Two of these hold down the battery of a delivery robot, so 40 are made a year. The battery is 380 mm wide along the straps and 230 high, and weighs 28 kg. Four foam pads, 6 mm thick and 30 square, are stuck on its top, centred 169 mm from the middle; they should be squeezed by about 1.8. Each strap is screwed down by two M8 screws, 214 mm either side of the middle, onto thread inserts whose heads stand 1.5 above the surface the battery rests on. A terminal's boot begins 24 mm from the strap's centreline. Bumps may throw the battery up with a net pull of twice its weight. The bay is damp at times.

A one-piece hat of 2.28 mm S235, laser cut and folded, needs no welding. Inside it is 382 mm wide, which leaves the battery 1 mm on each side, and 232.7 high. With the inserts' 1.5 mm that puts its underside 4.2 above the battery, so the 6 mm pads are squeezed by 1.8.

Twice the battery's weight is 550 N, or 137 N on each pad. The pads lie 23 mm from the legs, so the top bends with only 3.2 N m. At 32 mm wide the strip has 27.7 mm³, which gives 114 MPa against 235. The width also leaves 8 mm to the terminal's boot. The feet reach 14 mm past the screws, whose holes are 9 mm to take up folding error. Powder coating keeps the damp off.

The part in CadQuery (millimetres):

```python
"""Battery strap."""

import cadquery as cq

TRAY_T = 2.28
TRAY_R = 2.3
RIVET_NUT_HEAD = 1.5
BATTERY = (380, 280, 230)
STRAP_BOLT_X = 214
PAD_T = 6
PAD_SQUEEZE = 1.8

STRAP_TOP = BATTERY[2] + PAD_T - PAD_SQUEEZE - RIVET_NUT_HEAD

side, foot, top = BATTERY[0] / 2 + 1, STRAP_BOLT_X + 14, STRAP_TOP
outer_r = TRAY_R + TRAY_T

# Half of the bent sheet, from the middle of the top to the end of the foot
half = (
    cq.Workplane("XZ")
    .moveTo(0, top)
    .lineTo(side - TRAY_R, top)
    .tangentArcPoint((side, top - TRAY_R), relative=False)
    .lineTo(side, outer_r)
    .tangentArcPoint((side + outer_r, 0), relative=False)
    .lineTo(foot, 0)
    .lineTo(foot, TRAY_T)
    .lineTo(side + outer_r, TRAY_T)
    .tangentArcPoint((side + TRAY_T, outer_r), relative=False)
    .lineTo(side + TRAY_T, top - TRAY_R)
    .tangentArcPoint((side - TRAY_R, top + TRAY_T), relative=False)
    .lineTo(0, top + TRAY_T)
    .close()
    .extrude(16, both=True)
)

bolt_hole = cq.Workplane("XY").center(STRAP_BOLT_X, 0).circle(4.5).extrude(TRAY_T)
strap = half.cut(bolt_hole).mirror("YZ", union=True)

result = strap
```
